Inside a levitated pump's bell-shaped rotor stands a column that holds the magnets and motor. Heights are from its seat on the base; sizes in mm.
- Base: 126 well below the seat; six M6 threads on 138 from 0°.
- Stators: a stack 100.1 across, from 3 to 153, held firmly up to 85 °C. The motor, centred at 66, sheds its heat into the water-cooled base.
- A 3 mm rod at radius 46, 33°, lines up the stack and ends at 167.
- Touchdown bearing: 72 x 12, underside at 156, under a retainer with four M4 screws on 86 from 0°.
- Magnet yoke: face at -8, pilot 99.95 across and 2.9 high, four M5 screws on 112 from 0°.
- Rotor bell: 119 bore up to 158, narrowing to 105 at 176.
- Sideways load 92 N at 125.
- Nitrogen inside, chlorine and fluorides outside.
- 400 a year.

Heat and alignment decide the column. It is 6061-T6 aluminium, turned, drilled on the mill and nickel-plated. Through its 8 mm wall, every 100 W from the motor costs 0.056 / (167 x 0.00271) x 100 = 12 K on the way to the flange.

The 100 mm bore is 0.1 mm smaller than the stators. Heated to 150 °C it opens 0.3 mm and drops over them. Cold, it grips them with about 0.001 x 69,000 = 69 MPa in the wall. A roof at 153 mm stops the stack and has a hole for the rod.

Outside, 116 mm leaves 1.5 mm to the bell. The top 12 mm tapers to 106 mm, because a straight wall would hit the bell where it narrows.

The bearing's seat is 11.92 mm deep, so the 12 mm ring stands 0.08 mm proud and the retainer clamps it. Below, a spigot centres the column in the well, and a 10 mm flange takes the base screws.

CAD program (CadQuery, mm):

```python
"""Column. Its origin is on the axis at the foot, 8 mm below the seat; names that end in _Z are heights over the pump's floor, 98 mm below the seat."""

import cadquery as cq

# Holes: circle, number, start angle
CHANNEL_Z = 98
WELL_D = 126
COLUMN_D, COLUMN_BORE, COLUMN_Z, COLUMN_FLANGE_D, COLUMN_FLANGE_T, COLUMN_HOLES = 116, 100, 90, 150, 10, (138, 6, 0)
PILOT_PLAY = 0.05
NIP = 0.08  # outer rings stand proud of their seats, and the retainers clamp them
TOP_BEARING, TOP_BEARING_Z = (50, 72, 12), 254  # bore, outside, width
TOP_RETAINER = (66, 98, (86, 4, 0))
COLUMN_TOP_Z = TOP_BEARING_Z + TOP_BEARING[2] - NIP
COLUMN_ROOF_Z = 251
KEY_BORE = 3.2
KEY_HOLE = (92, 1, 33)
YOKE_HOLES = (112, 4, 0)
M = {4: (0.7, 4.5), 5: (0.8, 5.5), 6: (1, 6.6)}  # pitch, clear
TAP = {4: 9.5, 5: 11, 6: 12}  # depths of blind threads
RETAINER_TAP = 7.2


def tap_drill(m, depth):
    """Diameter and depth of the core hole under a blind thread."""
    pitch, _ = M[m]
    return round(m - pitch + 0.01, 1), depth + 2 * pitch


def circle_of(body, holes, z=0):
    """Hole centres on the body, in a level plane at z."""
    circle, n, start = holes
    plane = cq.Workplane("XY", origin=(0, 0, z))
    return body.copyWorkplane(plane).polarArray(circle / 2, start, 360, n)


wall, spigot, flange, ledge = COLUMN_D / 2, (WELL_D - PILOT_PLAY) / 2, CHANNEL_Z + COLUMN_FLANGE_T, TOP_RETAINER[0] / 2
bore, rim, seat = COLUMN_BORE / 2, COLUMN_FLANGE_D / 2, TOP_BEARING[1] / 2
top = COLUMN_TOP_Z - COLUMN_Z

# Half section of the column
column = (
    cq.Workplane("XZ", origin=(0, 0, -COLUMN_Z))
    .moveTo(bore + 0.5, COLUMN_Z)
    .lineTo(spigot - 1, COLUMN_Z)
    .lineTo(spigot, COLUMN_Z + 1)
    .lineTo(spigot, CHANNEL_Z)
    .lineTo(rim - 0.5, CHANNEL_Z)
    .lineTo(rim, CHANNEL_Z + 0.5)
    .lineTo(rim, flange - 0.5)
    .lineTo(rim - 0.5, flange)
    .lineTo(wall + 4, flange)
    .tangentArcPoint((-4, 4))
    .lineTo(wall, COLUMN_TOP_Z - 12)
    .lineTo(wall - 5, COLUMN_TOP_Z)
    .lineTo(seat + 0.5, COLUMN_TOP_Z)
    .lineTo(seat, COLUMN_TOP_Z - 0.5)
    .lineTo(seat, TOP_BEARING_Z)
    .lineTo(ledge, TOP_BEARING_Z)
    .lineTo(ledge, COLUMN_ROOF_Z)
    .lineTo(bore, COLUMN_ROOF_Z)
    .lineTo(bore, COLUMN_Z + 0.5)
    .close()
    .revolve(360, (0, 0, 0), (0, 1, 0))
)

column = circle_of(column, COLUMN_HOLES, top).hole(M[6][1])

# Yoke threads, up from the foot
core, reach = tap_drill(5, TAP[5])
column = circle_of(column, YOKE_HOLES).circle(5 / 2).cutBlind(TAP[5])
column = circle_of(column, YOKE_HOLES).circle(core / 2).cutBlind(reach)

# Retainer threads, down from the top
core, reach = tap_drill(4, RETAINER_TAP)
column = circle_of(column, TOP_RETAINER[2], top).hole(4, RETAINER_TAP)
column = circle_of(column, TOP_RETAINER[2], top).hole(core, reach)

column = circle_of(column, KEY_HOLE, top).hole(KEY_BORE)

result = column
```
